Two of these carry each sliding bumper of a rail car through a stroke of 175 mm. Distances run inward from the outer end of the rod's guide, with the bumper fully out. The rod runs in two linear ball bushes for a 20 mm shaft, with their middles at 22.5 and 417.5 mm. Its outer end sits 50 mm deep in a socket whose mouth is 175 mm outside the guide. Three 5 mm cross pins lock it: in the socket 18 mm from the mouth, in a spring collar at 84 mm, and in an 18 mm long switch collar at 471 mm. The opposite bumper's rod lies on the same line, so even at full stroke nothing may pass 660 mm. A person stepping on the bumper bends the rod vertically with an estimated 105 N m. 100 a year.

Balls run directly on this rod, so it must be hard and ground. I buy 20 mm hardened shaft to h6 and cut it to length. In bending, 105 N m on 785 mm³ is 134 MPa, well within such steel.

The length follows from the ends: 50 in the socket, 175 of stroke, 471 to the switch collar's middle, half that collar and 1 mm over, 706 mm in all. Fully pushed in, the tail stands at 656 mm, 4 mm short of the limit.

Three 5 mm holes cross it at 32, 309 and 696 mm from the outer end. They are drilled with carbide, because of the hard skin. All lie in one plane and are fitted level, along the neutral axis of the vertical bending, where they weaken the rod least. Both ends get a ground 0.4 mm chamfer, so they enter the bushes without harming seals or balls. Oil protects the surface.

The part in FreeCAD (millimetres):

```python
"""Guide rod. It runs inward along z from its outer end, z = 0, which lies 225 mm outside the guide with the bumper fully out."""

import FreeCAD as App
import Part
from FreeCAD import Vector

STROKE = 175
ROD_D = 20
BUSH_L = 45
BUSH_END = 440  # of the inner bush, from the guide's outer end
CUSHION_L = 30
CUSHION_GIVE = 22
SOCKET_DEEP = 50
COLLAR_L = 18
CROSS_PIN = 5
SOCKET_PIN = 18
COLLAR_AT = BUSH_L + CUSHION_L  # the collar between cushion and spring, from the guide's outer end
GUIDE_PUNCH = COLLAR_AT + COLLAR_L / 2  # a punch reaches its pin through the guide
GUIDE_SWITCH = BUSH_END + CUSHION_GIVE + COLLAR_L / 2  # the switch looks at a second collar on the rod's tail, which bears no load
ROD_L = SOCKET_DEEP + STROKE + GUIDE_SWITCH + COLLAR_L / 2 + 1
ROD_PINS = (SOCKET_DEEP - SOCKET_PIN, SOCKET_DEEP + STROKE + GUIDE_PUNCH, SOCKET_DEEP + STROKE + GUIDE_SWITCH)
SHAFT_CHAMFER = 0.4

rod = Part.makeCylinder(ROD_D / 2, ROD_L)
rod = rod.makeChamfer(SHAFT_CHAMFER, [e for e in rod.Edges if isinstance(e.Curve, Part.Circle)])
for z in ROD_PINS:
    rod = rod.cut(Part.makeCylinder(CROSS_PIN / 2, 2 * ROD_D, Vector(-ROD_D, 0, z), Vector(1, 0, 0)))

result = rod
Part.show(result)
```
